This shaft turns at 0.3 rpm and drives a chain sprocket that overhangs its bearing. Measured from the sprocket's middle, the sprocket (30 mm bore, 8 × 7 × 45 mm key) reaches from -26 to 31 mm, a spherical roller bearing of 30 mm bore from 31 to 56, a driving chain wheel (35 mm bore, 10 × 8 × 32 mm key) from 134 to 168.5, and a ball bearing of 25 mm bore from 177 to 192; the shaft is pushed in from the ball bearing's end, through the chain wheel and the inner bearing, which are already in place. The chain loads the sprocket with 21.7 kN and 183 N m at the rating, or 23.8 kN and 270 N m at overload; 200 a year.

The overhang governs. Under the inner bearing 21.7 kN × 43.5 mm is 944 N m, which on 30 mm gives 356 MPa, reversing at each turn; overload adds a tenth. I use 42CrMo4, turned and ground, with the overhung end induction hardened to beyond the bearing's shoulder. That shoulder has a 1 mm fillet to soften the step.

Assembly from one end makes the diameters fall toward the sprocket: 34.98 mm under the chain wheel, 34.5 mm between it and the bearing so that the wheel's bore passes freely, then 30 mm. The bearing seat is 30.01 mm, tight; the sprocket's is 29.98 mm, so it slides on.

A 42 mm collar stops the chain wheel, and a 32 mm step beyond it backs the ball bearing on its 25.01 mm seat. Both keys lie in closed seats. The sprocket end is tapped M10, 20 mm deep, for a bolt that holds the sprocket against the inner ring.

CAD program (build123d, mm):

```python
"""Sprocket shaft."""

import math
from dataclasses import dataclass
from build123d import *

PX = (1, 0, 0)
PY = (0, 1, 0)
PZ = (0, 0, 1)
NZ = (0, 0, -1)
SEAT = 0.01
LEAD_IN = 0.5
G14, G38, G12, UNF78 = 13.157, 16.662, 20.955, 22.225  # ISO 228 pipe threads G1/4, G3/8 and G1/2; 7/8-14 UNF
PITCH = {5: 0.8, 6: 1, 8: 1.25, 10: 1.5, 12: 1.75, 16: 2, 20: 2.5, 24: 2, G14: 1.337, G38: 1.337, G12: 1.814, UNF78: 1.814}
TAP_DRILL = {5: 4.2, 6: 5, 8: 6.8, 10: 8.5, 12: 10.2, 16: 14, 20: 17.5, 24: 22, G14: 11.8, G38: 15, G12: 19, UNF78: 20.5}
DRILL_POINT = math.tan(math.radians(20)) / 2  # of a 140 degree drill, per mm of diameter


@dataclass
class Turned:
    """A turned outline. outer, inner: (diameter, up to z) from z = start; grooves outside and recesses inside: (diameter, from z, to z)."""
    outer: list
    inner: list = ()
    grooves: list = ()
    start: float = 0
    edge: float = LEAD_IN
    recesses: list = ()

    @property
    def end(self):
        return self.outer[-1][1]

    @property
    def widest(self):
        return max(d for d, _ in self.outer)

    def corners(self):
        """(r, z) round the half section, every outside corner chamfered."""
        def stairs(steps):
            lows = [self.start, *(z for _, z in steps)]
            return [(d / 2, z) for (d, high), low in zip(steps, lows) for z in (low, high)]
        sharp = stairs(self.outer) + stairs(self.inner or [(0, self.end)])[::-1]
        points = []
        for k, here in enumerate(sharp):
            a, p, b = Vector(sharp[k - 1]), Vector(here), Vector(sharp[(k + 1) % len(sharp)])
            short = min((a - p).length, (b - p).length)
            size = short if short < 1 else min(self.edge, short / 2.5)
            if here[0] > 0 and size > 0.1 and (p - a).cross(b - p).Z > 0:
                points += [p + (a - p).normalized() * size, p + (b - p).normalized() * size]
            else:
                points.append(p)
        return list(dict.fromkeys((round(p.X, 4), round(p.Y, 4)) for p in points))

    def sketch(self):
        with BuildSketch(Plane.XZ) as half:
            Polygon(*self.corners(), align=None)
            for cuts, side in ((self.grooves, Align.MIN), (self.recesses, Align.MAX)):
                for d, low, high in cuts:
                    with Locations((d / 2, low)):
                        Rectangle(self.widest / 2, high - low, align=(side, Align.MIN), mode=Mode.SUBTRACT)
        return half.sketch


PIPE_D = 660
PIPE_Z = 800
WHEEL_D, AXLE_DROP = 76, 22
STATIONS = (100, 164, 254)  # axle places each side of the middle, for small, middle and large pipe
AXLE_Y = STATIONS[1]
PIPE_DROP = AXLE_DROP + math.sqrt(((PIPE_D + WHEEL_D) / 2) ** 2 - AXLE_Y ** 2)
FRAME_Z = PIPE_Z + PIPE_DROP
SHAFT_BEARING = (30, 62, 25)
SPROCKET_SHAFT = Turned([(30 - 0.02, 31), (30 + SEAT, 31 + SHAFT_BEARING[2]), (34.5, 133), (35 - 0.02, 168.5), (42, 172), (32, 177), (25 + SEAT, 192)], start=-25.5)
SHAFT_FILLET = 1
SHAFT_KEYS = [(8, 7, 45, 2), (10, 8, 32, 150.5)]  # DIN 6885 A: width, height, length, middle
ARBOR_Z = 90
ARBOR_KEY = (8, 7, 36, ARBOR_Z + 19.5)
ARBOR_KEY_FIT = (5, 0.8)


def seat(origin, z_dir=PZ, x_dir=None):
    """A place: z along z_dir; x along x_dir, or else along X, or along Y where z_dir is along X."""
    return Location(Plane(origin, x_dir or (PY if z_dir[0] else PX), z_dir))


def sunk(*corners):
    """Cuts a hole of these (diameter, depth) corners down from each current location."""
    points = [(0, 0), *((d / 2, -depth) for d, depth in corners)]
    points += [(0, points[-1][1])] if points[-1][0] else []
    add(Solid.revolve(Plane.XZ * Face(Wire.make_polygon(points)), 360, Axis.Z), mode=Mode.SUBTRACT)


def tapped(d, depth):
    core, deep = TAP_DRILL[d], depth + round(3 * PITCH[d])
    sunk((d, 0), (d, depth), (core, depth), (core, deep), (0, deep + core * DRILL_POINT))


def key_fit(key):
    """The depth of a key's seat and the play over it, to DIN 6885 but on the arbor."""
    return ARBOR_KEY_FIT if key == ARBOR_KEY else ({4: 2.5, 6: 3.5, 7: 4, 8: 5}[key[1]], 0.2)


def key_seat(key, shaft_d, angle=0):
    """The place of a key on a shaft along z: on the floor of its seat, lying along its own x."""
    return Rot(0, 0, angle) * seat((shaft_d / 2 - key_fit(key)[0], 0, key[3]), PX, PZ)


def cut_key_seat(key, shaft_d, angle=0):
    with BuildSketch(Plane(key_seat(key, shaft_d, angle))) as slot:
        SlotOverall(key[2], key[0])
    extrude(slot.sketch, key[1], mode=Mode.SUBTRACT)


FRAME = Pos(0, 0, FRAME_Z) * Rot(0, 0, 90)
side = lambda x: FRAME * seat((x, 0, 0), PX)

with BuildPart() as shaft:
    revolve(SPROCKET_SHAFT.sketch(), Axis.Z)
    shoulder = SPROCKET_SHAFT.outer[1][1]
    fillet(shaft.edges().filter_by(GeomType.CIRCLE).filter_by_position(Axis.Z, shoulder - 0.1, shoulder + 0.1).sort_by(SortBy.RADIUS)[0], SHAFT_FILLET)
    cut_key_seat(SHAFT_KEYS[0], 30)
    cut_key_seat(SHAFT_KEYS[1], 35)
    with Locations(seat((0, 0, SPROCKET_SHAFT.start), NZ)):
        tapped(10, 20)

result = shaft.part
```
